In a small servo's gear train, one gear pin has to stand above another gear and the motor's pinion, so it can't reach the deck. This part carries it. Datum: housing centre, z up from its bottom, mm.

- Deck top z 14.3, with 1.5 pegs at (−11.15, 1.24) and (−9.91, −3.39), and holes for 1.6×4 screws at (−16.4, ±3.2).
- Pin: 1.18 diameter, upright at (−5.32, 2.80), foot at z 16.0, top end held elsewhere; about 15 N sideways here.
- Gear to pass over: 13.3 diameter about (0.96, 2.25), top at most z 15.45.
- Motor pinion: 3.54 diameter about (−6.51, 0), top z 15.4.
- Motor screw heads, 3.2 across, at (−8.63, 4.53) and (−4.40, −4.53), fitted first.
- Gear on the pin: underside z 16.45 at its lowest, with a 3.5 recess; its hub must bear on this part at z 17.3.
- Greased, damp air. 20,000 a year.

There is only 1.0 mm between the lower gear and the one on the pin, so the hood runs from z 15.6 to 16.35: 0.75 mm thick, with 0.15 mm below it and 0.10 mm above at the worst float.

That is too thin to grip a pin. A 3.1 mm boss rises into the upper gear's recess to z 17.3, so the hole is 1.3 mm deep and the gear's hub gets a face to run on. The hole's lead-in takes 0.15 mm of that and the chamfer on the pin's foot 0.2 mm, so the pin is gripped over about 0.95 mm. There 15 N presses with 15 / (1.18 × 0.95) = 13 MPa, which the plastic bears. The hole is blind. Three flats in it act as crush ribs, 0.045 mm tight each, which take up the moulding's tolerance.

The hood stands on a 0.9 mm foot, 11 mm wide. The two pegs fix its place and the two screws only hold it down. Notches 3.6 mm wide clear the motor's screw heads.

I mould it in glass-filled PBT, which is stiff and doesn't swell, so the gear centres stay put. The hollow under the hood opens straight down, so the tool needs no slide.

CAD program (CadQuery, mm):

```python
"""Bridge."""

from math import cos, radians, sin, sqrt
import cadquery as cq


def polar(origin, radius, angle):
    return origin[0] + radius * cos(radians(angle)), origin[1] + radius * sin(radians(angle))


class Gear:
    def __init__(self, module, teeth, shift):
        self.module = module
        self.teeth = teeth
        self.shift = shift

    @property
    def pitch_r(self):
        return self.module * self.teeth / 2

    @property
    def tip_r(self):
        return self.pitch_r + self.module * (1 + self.shift)


DECK_TOP = 14.3
SHIFT = 0.4
MOTOR_PINION, WHEEL_1 = Gear(0.3, 9, SHIFT), Gear(0.3, 43, -SHIFT)
PINION_2, WHEEL_3 = Gear(0.3, 11, SHIFT), Gear(0.3, 31, -SHIFT)
PINION_3, WHEEL_4 = Gear(0.4, 11, SHIFT), Gear(0.4, 39, -SHIFT)
OUTPUT = (10.7, 0.0)
CENTRE = polar(OUTPUT, PINION_3.pitch_r + WHEEL_4.pitch_r, 167)
REAR = polar(CENTRE, PINION_2.pitch_r + WHEEL_3.pitch_r, 175)
MOTOR = (CENTRE[0] - sqrt((MOTOR_PINION.pitch_r + WHEEL_1.pitch_r) ** 2 - CENTRE[1] ** 2), 0.0)
END_PLAY = 0.2  # the output, and the gears of each pin, float by this
GEAR_2_Z = 16.55
HAT_DEPTH = 0.85
REAR_BORE = 1.2
PIN_PLAY = 0.02
REAR_PIN_D = REAR_BORE - PIN_PLAY
REAR_PIN_Z = 16.0
REAR_PIN_PRESS = 0.012
RIB_PRESS = 0.09
MOTOR_PCD = 10.0
MOTOR_SCREW_ANGLE = 115
MOTOR_SCREWS = [polar(MOTOR, MOTOR_PCD / 2, MOTOR_SCREW_ANGLE + a) for a in (0, 180)]
BRIDGE_HEEL, BRIDGE_W, BRIDGE_FOOT_T, BRIDGE_UNDER, BRIDGE_TOP = -18.0, 11.0, 0.9, 15.6, 16.35
BRIDGE_BOSS_D, BRIDGE_BOSS_TOP = 3.1, GEAR_2_Z + HAT_DEPTH - END_PLAY / 2
WHEEL_1_ROOM_R, PINION_ROOM_R = WHEEL_1.tip_r + 0.25, 2.2
PEG_D, PEGS = 1.5, [polar(MOTOR, 4.8, a) for a in (165, 225)]
BRIDGE_SCREWS = [(-16.4, y) for y in (3.2, -3.2)]
SMALL_SCREW_D = 1.6


def make_bridge():
    """Carries the rear pin over the first wheel and the motor pinion.."""
    bridge = (
        cq.Workplane(origin=(BRIDGE_HEEL, 0, DECK_TOP))
        .box(MOTOR[0] + 3 - BRIDGE_HEEL, BRIDGE_W, BRIDGE_FOOT_T, centered=(False, True, False))
        .edges("|Z")
        .fillet(1.5)
    )
    raised = (
        cq.Workplane(origin=(0, 0, DECK_TOP))
        .moveTo(*MOTOR)
        .circle(PINION_ROOM_R + 1)
        .extrude(BRIDGE_TOP - DECK_TOP)
        .moveTo(*REAR)
        .circle(BRIDGE_BOSS_D / 2 + 0.3)
        .extrude(BRIDGE_TOP - DECK_TOP)
    )
    boss = (
        cq.Workplane(origin=(*REAR, BRIDGE_TOP))
        .circle(BRIDGE_BOSS_D / 2)
        .extrude(BRIDGE_BOSS_TOP - BRIDGE_TOP)
        .faces(">Z")
        .edges()
        .chamfer(0.2)
    )
    bridge = bridge.union(raised).union(boss)

    rooms = (
        cq.Workplane(origin=(0, 0, DECK_TOP))
        .moveTo(*CENTRE)
        .circle(WHEEL_1_ROOM_R)
        .extrude(BRIDGE_UNDER - DECK_TOP)
        .moveTo(*MOTOR)
        .circle(PINION_ROOM_R)
        .extrude(BRIDGE_UNDER - DECK_TOP)
    )
    bridge = bridge.cut(rooms)

    # notches round the motor's screws
    notches = (
        cq.Workplane(origin=(0, 0, DECK_TOP))
        .pushPoints([(x, y + 2 * way) for (x, y), way in zip(MOTOR_SCREWS, (1, -1))])
        .slot2D(4 + 3.6, 3.6, 90)
        .extrude(3)
    )
    corner = cq.Workplane(origin=(*MOTOR_SCREWS[0], DECK_TOP)).rect(6, 3, centered=False).extrude(3)
    bridge = bridge.cut(notches.union(corner))

    # three crush ribs grip the pin
    ribs = (
        cq.Workplane(origin=(*REAR, REAR_PIN_Z))
        .polyline([polar((0, 0), REAR_PIN_D - RIB_PRESS, a) for a in (0, 120, 240)])
        .close()
        .extrude(3)
    )
    pin_hole = (
        cq.Workplane(origin=(*REAR, REAR_PIN_Z))
        .circle((REAR_PIN_D - REAR_PIN_PRESS) / 2)
        .extrude(3)
        .intersect(ribs)
    )
    lead_in = cq.Solid.makeCone(
        REAR_PIN_D / 2 - 0.1, REAR_PIN_D / 2 + 0.1, 0.2, pnt=cq.Vector(*REAR, BRIDGE_BOSS_TOP - 0.2)
    )
    bridge = bridge.cut(pin_hole).cut(cq.Workplane(obj=lead_in))

    screw_holes = (
        cq.Workplane(origin=(0, 0, BRIDGE_TOP))
        .pushPoints(BRIDGE_SCREWS)
        .circle(SMALL_SCREW_D / 2 + 0.1)
        .extrude(-3)
    )
    peg_holes = (
        cq.Workplane(origin=(0, 0, BRIDGE_TOP))
        .pushPoints(PEGS)
        .circle(PEG_D / 2 + 0.025)
        .extrude(-3)
    )
    return bridge.cut(screw_holes).cut(peg_holes)


result = make_bridge()
```
